Between a robot's forearm roll joint and its wrist bend joint we need a rigid link, 120 a year. The datum is the middle of the roll joint's 88 mm ring, z along the roll axis, in mm. The roll output's face is at z = 12. The bend axis runs along y at z = 158, and its output's face is at y = 80, looking toward +y. Both outputs are 65 across with a 44 boss standing 5.5 proud, sixteen M3 threads on a 59 circle (18° steps, none on the quarter points) and, on the same circle, a slot for a 3 mm dowel: on the -y side at the roll output, on the +z side at the bend output.

The wrist housing sweeps a radius of 63 about the bend axis, up to y = 77.5, and its 88 mm neck swings ±110°. Each drive peaks at 90 N·m; payload and weight bend the roll end with about 31 N·m. A cable bundle with plugs 12 wide must pass hidden from one output's centre to the other's. At each end it is tied down at an M3 screw opposite the dowel, and a plastic lid stands on two M2.5 screws at x = ±29.5.

The cable has to turn a corner inside the link, where no cutter follows. So the link is a hollow L, sand-cast in A356 over one core, with 1.2° of draft; a pattern pays at 120 a year, a die does not. It stays 88 mm wide, as the joint rings are, and ends in a drum round the bend axis.

The inside of the L is hollowed to let the wrist swing, to a radius of 74 mm at the parting, x = 0, and 74.9 at the sides. A hollow cut straight across would tear the sand; the same 1.2° leaves 0.9 mm more metal at the parting than at the sides. The flat at y = 78 runs 0.5 mm from the wrist's ring and must be true, so the pattern has 2 mm of stock on it, and it is milled to 2 mm beyond the ring. The inner lid's designer is asked to raise the lid's face by 1 mm at x = 0, falling to 0.3 at its sides, so that it lies flush with the hollow. Walls are 4 mm; the draft thins the outer one to about 3.3 toward its edges, and thickens the hollow's to 5 at the parting. Two 7 mm ribs tie them together at the knee, 29 mm apart, so the plugs pass between.

Both flanges are machined to 6 mm floors with a 65 mm pilot. Sixteen M3 screws at 2.2 kN pass 156 N·m by friction (0.15 × 29.5 mm), above the 90 N·m peak. Their heads lie inside, so a 69 mm window opposite each floor lets the driver in. The lids then close both windows and hide the cable.

CAD program (build123d, mm):

```python
"""Forearm bracket."""

import math
from bisect import bisect
from itertools import accumulate
from types import SimpleNamespace as Sizes
from build123d import *

CLEAR = {1.6: 1.8, 2: 2.4, 2.5: 2.9, 3: 3.4, 4: 4.5, 6: 6.6, 8: 9}
PRESS = 0.02
FOREARM = 280
RING_W = 8
WALL = 4
DRAFT = 1.2
HOLLOW_STOCK, FLAT_RIM = 1, 2  # the hollow's draft starts from so much more metal at the parting; the flat beside the wrist's ring is milled so far beyond the ring
SMALL = Sizes(name="Small", size=20, ring=88, gear=80, spline=65, wave=49, top=17, face=33, cup=28.5, nose=38.5, fix=74, fix_at=range(15, 360, 30),
              turn=59, turn_at=[a for a in range(0, 360, 18) if a % 90], can=62, stator=50, rotor=32,
              ratio=120, torque=0.54, watts=200, brake=0.8, rated=48, peak=90, teeth=(52, 113), tilt=140, grams=(650, 130, 35, 170))
BASE_FACE, TOP_FACE = 12, 6  # the output of a roll and of a bend joint, beyond the middle of its ring
CLOCK_AT = (270,)
CLOCK_PIN = 3
TIE_AT = 90
ELBOW_PEAR = Sizes(name="Elbow", bend=SMALL, roll=SMALL, side=66, neck=122, seam=(20, 46, 34), spacer=16, ribs=[
    (62, 44, 62, -44, 44, 2), (57, 46, 51, -48, 47, 2), (52, 50, 28, -55, 52, 2), (50, 55, -5, -58, 55, 2.1), (48, 60, -40, -48, 56, 2.3), (47, 66, -64, -18, 56, 2.4),
    (46, 72, -69, 20, 55, 2.4), (45, 80, -65, 54, 53, 2.3), (45, 92, -53, 80, 48, 2.1), (44, 105, -46, 101, 45, 2), (44, 118, -44, 118, 44, 2)])
WRIST_PEAR = Sizes(name="Wrist", bend=SMALL, roll=SMALL, side=74, neck=122, seam=(20, 44, 34), spacer=22, ribs=[
    (70, 44, 70, -44, 44, 2), (62, 46, 56, -49, 47, 2), (55, 50, 31, -57, 53, 2), (51, 55, -4, -61, 57, 2.2), (49, 60, -43, -51, 58, 2.4), (47, 66, -69, -19, 58, 2.5),
    (46, 72, -75, 20, 57, 2.5), (45, 80, -72, 54, 54, 2.4), (45, 92, -55, 80, 48, 2.1), (44, 105, -46, 101, 45, 2), (44, 118, -44, 118, 44, 2)])
FORE_L = Sizes(name="Forearm", pear=WRIST_PEAR, reach=FOREARM - ELBOW_PEAR.neck, scoop=75, slope=14, wall=WALL, rows=[
    (4, 44, 0, -44, 2, 2), (18, 47, 2, -44, 2.1, 2.05), (33, 59, 14, -44, 2.3, 2.4), (50, 76, 44, -40, 2.8, 3), (68, 90, 69, -20, 3.4, 3), (90, 99, 85, 0, 3.8, 3), (112, 102, 90, 10, 4, 3)])
FLOOR_T = 6
CAST_STOCK = 2
WINDOW_RIM = 5
DRUM_SEAM, DRUM_SEAM_Z, SEAM_SAW = (0.6, 0.8), 8, 32  # the fine line round a bracket's drum: width and depth, its height over the middle of the ring, and the saw on which it runs out
KNEE_RIBS, KNEE_RIB = (-18, 18), 7  # join the two walls of the knee beside the cable way


def outline(throat, back, half, full_throat, full_back, mid=0.5, draft=0):
    """Half a section, on the +x side, that runs from the throat point to the back point (y, z) and is widest at mid. Fullness 2 is an ellipse, 4 a rounded box.
    draft: by this angle the throat side falls away from the middle."""
    a, b = Vector(0, *throat), Vector(0, *back)
    centre, side = a + (b - a) * mid, []
    for end, full, turns in ((a, full_throat, range(100)), (b, full_back, range(100, -1, -1))):
        across = 2 + (full - 2) * max(1, half / (end - centre).length)
        side += [centre + (end - centre) * max(math.cos(t), 0) ** (2 / full) + Vector(half * math.sin(t) ** (2 / across), 0, 0) for t in (k * math.pi / 200 for k in turns)]
    fall = (b - a).normalized() * math.tan(math.radians(draft))
    side = [p + fall * p.X for p in side]
    legs = [q - p for p, q in zip(side, side[1:])]
    run = [0, *accumulate(leg.length + half * 0.3 * math.radians(leg.get_angle(legs[max(k - 1, 0)])) for k, leg in enumerate(legs))]
    spots = [(bisect(run, s := run[-1] * k / 16) - 1, s) for k in range(1, 16)]
    inner = [side[i] + legs[i] * ((s - run[i]) / (run[i + 1] - run[i])) for i, s in spots]
    points = [a, *inner, b]
    ends = [(fall + (1, 0, 0)) * (inner[0] - a).length, Vector(-(inner[-1] - b).length, 0, 0)]
    return Edge.make_spline(points, ends, parameters=list(range(17)), scale=False)


def even(rows, count):
    """Rows at even steps, on curves that pass through the given ones and never overshoot them."""
    steps = [max(math.dist(a[:2], b[:2]), math.dist(a[2:4], b[2:4]), abs(a[4] - b[4])) for a, b in zip(rows, rows[1:])]
    rates = [[(v - u) / h for u, v in zip(a, b)] for a, b, h in zip(rows, rows[1:], steps)]
    slopes = [rates[0], *([2 * p * q / (p + q) if p * q > 0 else 0 for p, q in zip(a, b)] for a, b in zip(rates, rates[1:])), rates[-1]]
    out = []
    for i in range(count):
        s, k = i * sum(steps) / (count - 1), 0
        while k < len(steps) - 1 and s > steps[k]:
            s, k = s - steps[k], k + 1
        t, h = s / steps[k], steps[k]
        out.append([(1 + 2 * t) * (1 - t) ** 2 * a + t * (1 - t) ** 2 * h * p + t * t * (3 - 2 * t) * b + t * t * (t - 1) * h * q for a, b, p, q in zip(rows[k], rows[k + 1], slopes[k], slopes[k + 1])])
    return out


def skinned(ribs, count):
    half = Shell.make_loft([Wire([outline(r[:2], r[2:4], *r[4:])]) for r in even(ribs, count)]).face()
    return [half, half.mirror(Plane.YZ)]


def closed(faces):
    """The solid that these faces bound, with flat ends where they are open."""
    shell = Shell(faces)
    edges = [e for f in shell.faces() for e in f.edges()]
    rims = Wire.combine([e for e in shell.edges() if sum(e.is_same(o) for o in edges) == 1])
    return Solid(Shell([*shell.faces(), *(Face(w) for w in rims)])).fix()


def inset(ribs, wall):
    """The ribs of the room that a wall of this thickness leaves."""
    out = []
    for k, r in enumerate(ribs):
        p, q = ribs[max(k - 1, 0)], ribs[min(k + 1, len(ribs) - 1)]
        way, ends = (Vector(*r[2:4]) - Vector(*r[:2])).normalized(), []
        for i, sign in ((0, 1), (2, -1)):
            along = (Vector(*q[i:i + 2]) - Vector(*p[i:i + 2])).normalized()
            ends += tuple(Vector(*r[i:i + 2]) + way * (sign * wall / max(along.cross(way).length, 0.35)))[:2]
        step = abs((Vector(q[0] + q[2] - p[0] - p[2], q[1] + q[3] - p[1] - p[3]) / 2).cross(way).Z)
        out.append((*ends, r[4] - wall * min(math.hypot(1, (q[4] - p[4]) / step), 3), *r[5:]))
    return out


def rod(d, z0, z1):
    return Solid.make_cylinder(d / 2, z1 - z0, Plane((0, 0, z0)))


def block(x0, x1, y0, y1, z0, z1):
    return Solid.make_box(x1 - x0, y1 - y0, z1 - z0, Plane((x0, y0, z0)))


def cut(*solids):
    add(solids, mode=Mode.SUBTRACT)


def polar(circle, angles, z=0):
    """Places on a bolt circle of this diameter."""
    return [Pos(circle / 2 * math.cos(math.radians(a)), circle / 2 * math.sin(math.radians(a)), z) for a in angles]


def chamfered(profile):
    """The points of a profile whose corners (r, z, c) are broken by c."""
    out = []
    for k, p in enumerate(profile):
        here = Vector(*p[:2])
        near = (profile[k - 1], profile[(k + 1) % len(profile)])
        out += [tuple(here + (Vector(*q[:2]) - here).normalized() * p[2])[:2] for q in near] if len(p) > 2 else [p]
    return out


def turned(profile):
    with BuildPart() as part:
        with BuildSketch(Plane.XZ):
            with BuildLine():
                Polyline(*chamfered(profile), close=True)
            make_face()
        revolve(axis=Axis.Z)
    return part.part


def sleeve(outer, inner, z0, z1, *edge):
    """A plain ring; edge: the chamfer on its four corners."""
    return turned([(inner / 2, z0, *edge), (outer / 2, z0, *edge), (outer / 2, z1, *edge), (inner / 2, z1, *edge)])


def belt(wheels):
    """The face inside a belt that runs anticlockwise round wheels (x, y, r). A negative r is a hollow, 0 a corner."""
    runs = []
    for (ax, ay, ar), (bx, by, br) in zip(wheels, [*wheels[1:], wheels[0]]):
        way = math.atan2(by - ay, bx - ax) + math.asin((ar - br) / math.hypot(bx - ax, by - ay))
        out = Vector(math.sin(way), -math.cos(way))
        runs.append((Vector(ax, ay) + out * ar, Vector(bx, by) + out * br))
    edges = []
    for (a, b), (c, _) in zip(runs, [*runs[1:], runs[0]]):
        edges += [Edge.make_line(a, b), *([Edge.make_tangent_arc(b, b - a, c)] if (c - b).length > 1e-6 else [])]
    return Face(Wire(edges))


TO_Y = Rot(-90, 0, 0)


def floor_way(j):
    """The hole in the floor that is screwed to a gear's output."""
    return j.turn - 10


def tie_place(circle, angle, z):
    return Rot(0, 0, angle) * Pos(circle / 2, 0, z)


def bend_frame(p):
    """The middle of a housing's bend ring; z points to the bracket."""
    return Pos(0, p.side, 0) * TO_Y


def top_frame(b):
    return Pos(0, 0, b.reach) * bend_frame(b.pear)


def bracket_horn(b, wall=0, draft=0):
    """The bracket before it is scooped: a loft from the roll ring to the bend axis, whose last section is swung round that axis."""
    rows = [*b.rows, *((z, *b.rows[-1][1:]) for z in (b.reach - 12, b.reach))]
    ribs = [(out, z, far, z, b.pear.bend.ring / 2, full, back, (out - mid) / (out - far), 1.25 * draft * (full > 2.2)) for z, out, mid, far, full, back in rows]
    faces = skinned(inset(ribs, wall) if wall else ribs, 20)
    last = faces[0].edges().sort_by(Axis.Z)[-1]
    return closed([*faces, Face.revolve(last, 180, Axis((0, 0, b.reach), (0, -1, 0)))])


def scoop_centre(b):
    return Vector(b.pear.side + RING_W / 2 - b.scoop, b.reach - b.pear.bend.ring / 2)


def scoop(b, wall=0, draft=0):
    """What is taken from the inside of the L."""
    centre, r = scoop_centre(b), b.scoop + wall
    foot = centre + Vector(0, -r).rotate(Axis.Z, b.slope)
    far = foot + Vector(-120, 0).rotate(Axis.Z, b.slope)
    with BuildPart() as part:
        extrude(Plane.YZ * belt([(far.X, far.Y, 0), (centre.X, centre.Y, r), (centre.X + r, 260, 0), (far.X, 260, 0)]), 70, both=True, taper=-draft)
    return part.part


def bracket_room(b):
    """The cored cable way between the two floors."""
    j, floor = b.pear.bend, FLOOR_T + CAST_STOCK
    ribs = [block(x - KNEE_RIB / 2, x + KNEE_RIB / 2, j.turn / 2 + 9, 110, 0, b.reach - j.turn / 2 - 9) for x in KNEE_RIBS]
    return bracket_horn(b, b.wall).cut(scoop(b, b.wall)).cut(block(-70, 70, -70, 110, -10, BASE_FACE + floor), block(-70, 70, -70, b.pear.side + TOP_FACE + floor, b.reach - j.turn / 2 - 8, 260), *ribs)


def window_size(b):
    return b.pear.bend.turn + 2 * WINDOW_RIM


def inner_window(b, gap=0):
    """Both windows are milled true to the floors on which their lids stand."""
    return rod(window_size(b) - 2 * gap, BASE_FACE + FLOOR_T + CAST_STOCK, 70)


def outer_window(b, gap=0):
    return top_frame(b) * rod(window_size(b) - 2 * gap, TOP_FACE + FLOOR_T + CAST_STOCK, 50)


def floor_bore(j, face):
    """Pilot for the gear's output, cable way and the seat for the screw heads."""
    top = face + FLOOR_T
    return turned([(0, RING_W / 2), (j.spline / 2 + 0.4, RING_W / 2), (j.spline / 2, RING_W / 2 + 0.4), (j.spline / 2, face), (floor_way(j) / 2, face), (floor_way(j) / 2, top),
                   (j.turn / 2 + 4, top), (j.turn / 2 + 4, top + 4), (0, top + 4)])


def drum_seam(j):
    (wide, deep), z = DRUM_SEAM, DRUM_SEAM_Z
    root = j.ring - 2 * deep
    return (sleeve(root + SEAM_SAW, root, z, z + wide) & block(-90, 90, -90, 0, 0, 20)).fuse(*(at * rod(SEAM_SAW, z, z + wide) for at in polar(root + SEAM_SAW, (0, 180))))


b = FORE_L

j = b.pear.bend
with BuildPart() as part:
    add(bracket_horn(b, draft=DRAFT))
    cut(scoop(b, -HOLLOW_STOCK, DRAFT))
    cut(block(-70, 70, 0, b.pear.side + RING_W / 2, b.reach - j.ring / 2 - FLAT_RIM, 260))  # the milled flat
    cut(bracket_room(b))
    cut(inner_window(b), outer_window(b), top_frame(b) * drum_seam(j))
    for at, face in ((Location(), BASE_FACE), (top_frame(b), TOP_FACE)):
        cut(at * floor_bore(j, face))
        with Locations([at * hole for hole in polar(j.turn, j.turn_at, face)]):
            cut(rod(CLEAR[3], 0, FLOOR_T))
        with Locations([at * hole for hole in polar(j.turn, CLOCK_AT, face)]):
            cut(rod(CLOCK_PIN - PRESS, 0, FLOOR_T))
        with Locations([at * hole for hole in polar(j.turn, (0, 180), face)]):
            cut(rod(2.5, 0, FLOOR_T))
        with Locations(at * tie_place(j.turn, TIE_AT, face)):
            cut(rod(3, 0, FLOOR_T))

result = part.part
```
